A post hangs under the ceiling carriage of an X-ray stand and carries the arm that brings in hoses and leads. The lines pass through it from the arm up into the carriage. One per stand, 60 a year.

Take the centre of the post's top face as datum. The top joins a steel beam, which has a 40 mm opening centred 15 mm inboard. The beam ends 15 mm outboard of the datum; the carriage's side plate, flush with its underside, carries on to 25 mm. The arm, a 36 x 2 mm steel tube, is welded to the outboard side with its axis 86 mm down. A 22 mm steel rod enters the inboard side, axis 54 mm down. Both are cut to suit your faces. A plate will close the bottom.

Two 8 mm hoses and two thinner leads turn from the arm into the opening on a 55 mm radius. Arm and connection box weigh about 15 kg, centred 0.87 m from the post: 130 Nm. Indoors, painted.

The lines' bend sets the size, not the load. Between the arm's end and the middle of the beam's opening they need 55 mm sideways. An 80 mm square tube puts its outboard face 40 mm from the axis, and 40 + 15 gives exactly that. Its 5 mm wall leaves 70 mm inside, so the opening's inboard edge is just level with the wall.

Bending is slight: at the rod's hole, 130,000 Nmm / 26,600 mm³ = 5 MPa. S235 tube, sawn and drilled, welds readily to the steel around it. At the top, though, the outboard wall stands clear of the carriage, with an open slot of 10 mm beside it, so only the other three walls are welded there. A 3 mm throat along the 80 mm inboard side and 55 mm of each flank, as far as the beam reaches, has a section modulus of about 4,800 mm³: 130,000 / 4,800 = 27 MPa. That is still light for S235. The arm's root, at its weld to the outboard wall, bears more: the 36 x 2 mm tube has a section modulus of about 1,720 mm³, and 130,000 / 1,720 = 76 MPa, a third of S235's yield.

The length is 112 mm. The arm's lower edge lies 104 mm down, which leaves 8 mm for its weld. The outboard wall has a 30 mm hole for the lines, inside the arm's 32 mm bore. The inboard wall has a 22.2 mm hole, so the rod enters the wall and is located before welding. Each hole goes through one wall only.

CAD program (CadQuery, mm):

```python
"""Arm post."""

import cadquery as cq

POST = 80
POST_H = 112
POST_T = 5
ARM_Z = -86
ROD_D = 22
ROD_Z = -54
ARM_WAY = 30  # for two hoses and two thin leads, whose ends are fitted after they are drawn in


def box_tube(side, wall, length):
    """A square tube with rounded corners, from z = 0 down."""
    bore = (
        cq.Workplane("XY")
        .rect(side - 2 * wall, side - 2 * wall)
        .extrude(-length)
        .edges("|Z")
        .fillet(wall)
    )
    return (
        cq.Workplane("XY")
        .rect(side, side)
        .extrude(-length)
        .edges("|Z")
        .fillet(2 * wall)
        .cut(bore)
    )


def make_arm_post():
    arm_way = cq.Workplane("YZ", origin=(0, 0, ARM_Z)).circle(ARM_WAY / 2).extrude(POST)
    rod_hole = cq.Workplane("YZ", origin=(0, 0, ROD_Z)).circle((ROD_D + 0.2) / 2).extrude(-POST)
    return box_tube(POST, POST_T, POST_H).cut(arm_way).cut(rod_hole)


result = make_arm_post()
```
